- Cover that closes a delivery robot's nose between the front panel and the lower door.
- Datum: centre line x = 0, axle y = 0 (rearwards positive), floor z = 0.
- Outside surface on the centre line (y, z): (−266, 208), (−254, 221), (−232, 235), (−212, 249), (−199, 265), (−192.5, 283). Its lower edge falls back 19 mm at x 156.
- Front panel ends at z 208. Corner covers meet it along (155, 198), (213, 248), (224, 284) on each side, as x and z; the line comes up from (145, 0) and is rounded by radius 50 at (155, 198) and 45 at (213, 248).
- Side walls begin at x ±221.6.
- Two posts, tops at z 249, at (±92, −138), tapped M5. They slide in with the cover and are then fixed from below.
- A trim band passes over it at z 265.4 between x ±170, y −154 to −151. Door drive parts fill the space behind y −152 outside x ±160.
- The lower door's sill lies above it across the full width: underside at z 295.5, y −190 to −177.5.
- It slides in from the front with the tower in place. It takes knocks from bags.
- 300 a year.

The surface curves both ways and meets its neighbours at narrow seams, and it needs deep screw cups. That calls for a moulding: ABS, 3 mm thick, painted.

The seams are 0.6 mm, and 0.5 mm under the sill. Between x ±171 the top is a level channel at z 265, just under the trim band; outside it the ends rise to 295. These raised ends stop at y −152, ahead of the door drive, while the middle runs back to −124 to cover the posts.

The screw heads must pass under the band when the cover slides in. They therefore sit in two cups sunk 13 mm below the channel, whose 3 mm floors rest on the posts. The cups widen upwards by 1 mm of radius in 20, so they leave the mould cleanly.

CAD program (build123d, mm):

```python
"""Shoulder."""

import math
from functools import cache
from build123d import *

PLATE = 3.04  # chassis, deck, shelves, roofs, brackets
WALL = 3  # moulded covers
SEAM = 0.6
M5_CLEAR = 5.5
NOSE_Y = -275
FRONT_Y = -190  # sills, lid and end blocks
INNER_X = 221  # covers and sills between the side walls
PROW = [(-275, 0), (-275, 50), (-275, 100), (-275, 140), (-274.5, 168), (-272, 191), (-266, 208), (-254, 221),
        (-232, 235), (-212, 249), (-199, 265), (-192.5, 283), (-190.5, 300), (-189, 320)]  # y, z on the centre line
RIDGE_X, PROW_SAG = 156, 21  # the nose falls back by the sag at the ridge
CORNER_SEAM = [(145, 0, 0), (155, 198, 50), (213, 248, 45), (INNER_X + 3, 284, 0)]  # x, z, radius
BROW_Z = 208  # front panel to shoulder
CHANNEL_X = 171
SHOULDER_TOP = 295
SHOULDER_BACK = -124
BAND_Y = -151  # back of the bands and end blocks
CHASSIS_Z = 96  # the castors' height
CHASSIS_TOP = CHASSIS_Z + PLATE
POST_L = 80
SKIRT_POST_L = 67
DECK_Z = CHASSIS_TOP + POST_L
DECK_TOP = DECK_Z + PLATE
CHANNEL_Z = DECK_TOP + POST_L + WALL
SHOULDER_POST, CUP_R, CUP_Z = (92, -138), 6, DECK_TOP + SKIRT_POST_L + WALL
X, Y, Z = Vector(1, 0, 0), Vector(0, 1, 0), Vector(0, 0, 1)
CUT, KEEP = Mode.SUBTRACT, Mode.INTERSECT
FAR = 1200
ALL = (-FAR, FAR)


def about(half, middle=0):
    return middle - half, middle + half


def pair(*points):
    """Each point on the right, then on the left."""
    return [(side * x, *rest) for side in (1, -1) for x, *rest in points]


def whole(half):
    """The corners of a symmetric outline, from its right half."""
    return [*half, *[(-x, y, r) for x, y, r in reversed(half) if x]]


def outline(corners, inset=0):
    """A face through corners (u, v, radius)."""
    with BuildSketch() as sketch:
        with BuildLine():
            Polyline([c[:2] for c in corners], close=True)
        make_face()
        for u, v, radius in corners:
            if radius:
                fillet(sketch.vertices().sort_by_distance((u, v, 0))[0], radius)
        if inset:
            offset(amount=-inset, kind=Kind.INTERSECTION)
    return sketch.face()


def prism(face, axis, span, mode=Mode.ADD, taper=0):
    """Extrudes a face drawn in (y, z), (x, z) or (x, y) along "x", "y" or "z"."""
    plane, way = {"x": (Plane.YZ, X), "y": (Plane.XZ, Y), "z": (Plane.XY, Z)}[axis]
    placed, way = Pos(way * span[0]) * (plane * face), way * math.copysign(1, span[1] - span[0])
    extrude(placed if placed.normal_at().dot(way) > 0 else -placed, abs(span[1] - span[0]), taper=taper, mode=mode)


def box(x, y, z, mode=Mode.ADD):
    with Locations((sum(x) / 2, sum(y) / 2, sum(z) / 2)):
        Box(abs(x[1] - x[0]), abs(y[1] - y[0]), abs(z[1] - z[0]), mode=mode)


def rod(d, span, at=((0, 0),), axis="z", mode=Mode.ADD):
    """Cylinders along an axis, at points in the other two coordinates."""
    mid = sum(span) / 2
    places = {"x": lambda u, v: Pos(mid, u, v) * Rot(0, 90, 0), "y": lambda u, v: Pos(u, mid, v) * Rot(90, 0, 0), "z": lambda u, v: Pos(u, v, mid)}
    with Locations(*[places[axis](u, v) for u, v in at]):
        Cylinder(d / 2, abs(span[1] - span[0]), mode=mode)


def holes(d, at=((0, 0),), span=ALL, axis="z"):
    rod(d, span, at, axis, CUT)


@cache
def prow(depth):
    """The solid behind the nose's skin, or behind a surface so deep under it."""
    centre = Edge.make_spline([(0, y, z) for y, z in PROW])
    steps, sections = 32, []
    for x in (-250, -125, 0, 125, 250):
        fall = PROW_SAG / (FRONT_Y - NOSE_Y) / RIDGE_X**2
        points = []
        for k in range(steps + 1):
            p, t = centre @ (k / steps), centre % (k / steps)
            inward = Vector(0, t.Z, -t.Y * (1 - fall * x * x)).normalized()
            slant = math.hypot(1, 2 * fall * x * (p.Y - FRONT_Y) * inward.Y)
            points.append(Vector(x, p.Y - (p.Y - FRONT_Y) * fall * x * x, p.Z) + inward * depth * slant)
        back = [points[-1], (x, -100, 330), (x, -100, -10), points[0]]
        sections.append(Wire([Edge.make_spline(points, parameters=list(range(steps + 1))), *map(Edge.make_line, back, back[1:])]))
    with BuildPart() as body:
        loft([Face(wire) for wire in sections])
    return body.part


def between_corners(inset):
    return outline(whole([*CORNER_SEAM, (INNER_X + 3, 330, 0)]), inset)


@cache
def shoulder_body(depth):
    with BuildPart() as body:
        add(prow(depth))
        channel = [(CHANNEL_X - 1, CHANNEL_Z, 5), (CHANNEL_X + 1, SHOULDER_TOP, 3.5), (300, SHOULDER_TOP, 0), (300, 400, 0)]
        prism(outline(whole(channel), -depth), "y", ALL, CUT)
        with Locations(*pair((*SHOULDER_POST, CUP_Z - depth))):  # sunk screws pass under the band
            Cone(CUP_R + depth, CUP_R + depth + 1, 20, align=(Align.CENTER, Align.CENTER, Align.MIN), mode=CUT)
    return body.part


with BuildPart() as shoulder:
    prism(between_corners(SEAM / 2), "y", (-300, SHOULDER_BACK))
    box(about(INNER_X), ALL, (BROW_Z + SEAM, FAR), KEEP)
    add(shoulder_body(0), mode=KEEP)
    add(shoulder_body(WALL), mode=CUT)
    for side in (1, -1):  # room for the door drive
        box((side * 160, side * FAR), (BAND_Y - 1, 0), ALL, CUT)
    holes(M5_CLEAR, pair(SHOULDER_POST))

result = shoulder.part
```
